Please design the foot that holds an upright steel tube on a flat plate. Datum: the plate's upper face, on the tube's axis.

The tube is 24.94 mm outside and 19 mm inside. A 10 mm bundle of hoses runs down through it and on through a 19 mm hole in the plate, so the way must stay open and smooth. The plate has a recess 24 mm across and 3 mm deep for centring. Four M5 × 12 screws come up through it on an 18 mm radius at 45 degrees and stand 6.8 mm above its face. Other screw heads begin 38 mm from the axis, and the plate is 66 mm wide.

A clamp slides down the tube to this part, so it may stand no more than 50 mm high. The tube must not turn under 5 N m or rock under 3 N m of bending, and must come out for service. Adhesive drips on it. 200 a year.

All the main surfaces share one axis, so this is turned from 6061 and anodised. Spigot and flange come first; seated on that finished face, the neck and the tube's bore follow, which keeps the tube square to the plate.

The spigot is 23.96 by 2.7 mm, so the flange seats before the spigot bottoms. The tube stands on a floor 3 mm up and sits 45 mm deep in a 25 mm bore. Over about 30 mm of that depth, 3 N m becomes only 100 N at each end. The floor has a 19 mm hole that continues the tube's bore for the hoses.

Four M6 set screws, two each in lines 45 degrees apart, push the tube against the far side of the bore and take up the play. The neck is 40 mm across, which leaves them 7.5 mm of thread. The flange is 60 by 10 mm, within the plate's width, and the M5 threads run up under the neck.

The part in build123d (millimetres):

```python
"""Socket."""

from collections import namedtuple
from math import cos, radians, sin
from build123d import *

UP = (0, 0, 1)
DOWN = (0, 0, -1)
LEAD_IN = 0.5
PITCH = {3: 0.5, 4: 0.7, 5: 0.8, 6: 1.0, 8: 1.25}
Holes = namedtuple("Holes", "points up d depth through tap ream cbore csk", defaults=(True, 0, False, None, 0))


def tapped(m, points, up, depth, through=False, cbore=None):
    return Holes(points, up, m, depth, through, tap=m, cbore=cbore)


def core_size(m):
    return round(m - PITCH[m], 1)


def drill_depth(holes):
    """Full depth of a blind hole: two pitches past the thread, one millimetre past the reamer."""
    return holes.depth + (2 * PITCH[holes.tap] if holes.tap else 1)


def at(point, up=UP, along=None):
    return Location(Plane(origin=point, x_dir=along, z_dir=up))


def ring_of(radius, angles, z=0):
    return [(radius * cos(radians(a)), radius * sin(radians(a)), z) for a in angles]


COLUMN_D = 25
COLUMN_BORE = 19
SADDLE_RECESS, SOCKET_SPIGOT_L, SOCKET_FLOOR = (24, 3), 2.7, 3  # a spigot centres the socket in the saddle; the column fits the socket alone, and stands on its floor
SOCKET_D, SOCKET_H, SOCKET_FLANGE, SOCKET_EDGE, SOCKET_BLEND, SOCKET_CHAMFER = 40, 48, (60, 10), 3, 4, 2
SOCKET_SCREWS = ring_of(18, (45, 135, 225, 315))
SOCKET_SET_ANGLES = (180, 225)
SOCKET_SET_Z = (18, 36)


def outline(corners):
    """A polygon; a third number rounds that corner."""
    with BuildSketch() as sketch:
        area = sum(a[0] * b[1] - b[0] * a[1] for a, b in zip(corners, corners[1:] + corners[:1]))
        Polygon(*[c[:2] for c in (corners if area > 0 else corners[::-1])], align=None)
        for x, y, r in (c for c in corners if len(c) > 2):
            fillet(sketch.vertices().sort_by_distance((x, y, 0))[0], r)
    return sketch.sketch


def section(profile):
    """The half section (radius, z) of a round piece."""
    return Plane.XZ * outline(profile)


def bore(point, up, d, depth):
    with Locations(at(point, up)):
        Cylinder(d / 2, depth, align=(Align.CENTER, Align.CENTER, Align.MAX), mode=Mode.SUBTRACT)


def cut_holes(table):
    for holes in table:
        for point in holes.points:
            bore(point, holes.up, holes.d, holes.depth)
            if not holes.through:
                bore(point, holes.up, core_size(holes.tap) if holes.tap else holes.d - 0.2, drill_depth(holes))
            if holes.cbore:
                bore(point, holes.up, *holes.cbore)
            if holes.csk:
                with Locations(at(point, holes.up)):
                    Cone(holes.d / 2, holes.csk / 2, (holes.csk - holes.d) / 2, align=(Align.CENTER, Align.CENTER, Align.MAX), mode=Mode.SUBTRACT)


SPIGOT_PLAY = 0.04


def column_seat(height):
    """The bore that the column slides in, from the top down."""
    r = COLUMN_D / 2
    return [(r + LEAD_IN, height), (r, height - LEAD_IN), (r, LEAD_IN), (r + LEAD_IN, 0)]


SOCKET_SPIGOT_R = (SADDLE_RECESS[0] - SPIGOT_PLAY) / 2
SOCKET_UNDERSIDE = [(SOCKET_SPIGOT_R - LEAD_IN, -SOCKET_SPIGOT_L), (SOCKET_SPIGOT_R, LEAD_IN - SOCKET_SPIGOT_L), (SOCKET_SPIGOT_R, 0)]
SOCKET_OUTSIDE = [(SOCKET_FLANGE[0] / 2, 0), (SOCKET_FLANGE[0] / 2, SOCKET_FLANGE[1], SOCKET_EDGE), (SOCKET_D / 2, SOCKET_FLANGE[1], SOCKET_BLEND),
                  (SOCKET_D / 2, SOCKET_H - SOCKET_CHAMFER), (SOCKET_D / 2 - SOCKET_CHAMFER, SOCKET_H)]
SOCKET_INSIDE = [*column_seat(SOCKET_H)[:2], (COLUMN_D / 2, SOCKET_FLOOR), (COLUMN_BORE / 2, SOCKET_FLOOR), (COLUMN_BORE / 2, -SOCKET_SPIGOT_L)]
SOCKET_HOLES = [tapped(5, SOCKET_SCREWS, DOWN, 8),
                *[tapped(6, [ring_of(SOCKET_D / 2, [a], z)[0] for z in SOCKET_SET_Z], ring_of(1, [a])[0], (SOCKET_D - COLUMN_D) / 2 + 1, through=True) for a in SOCKET_SET_ANGLES]]

with BuildPart() as part:
    revolve(section(SOCKET_UNDERSIDE + SOCKET_OUTSIDE + SOCKET_INSIDE), Axis.Z)
    cut_holes(SOCKET_HOLES)

result = part.part
```
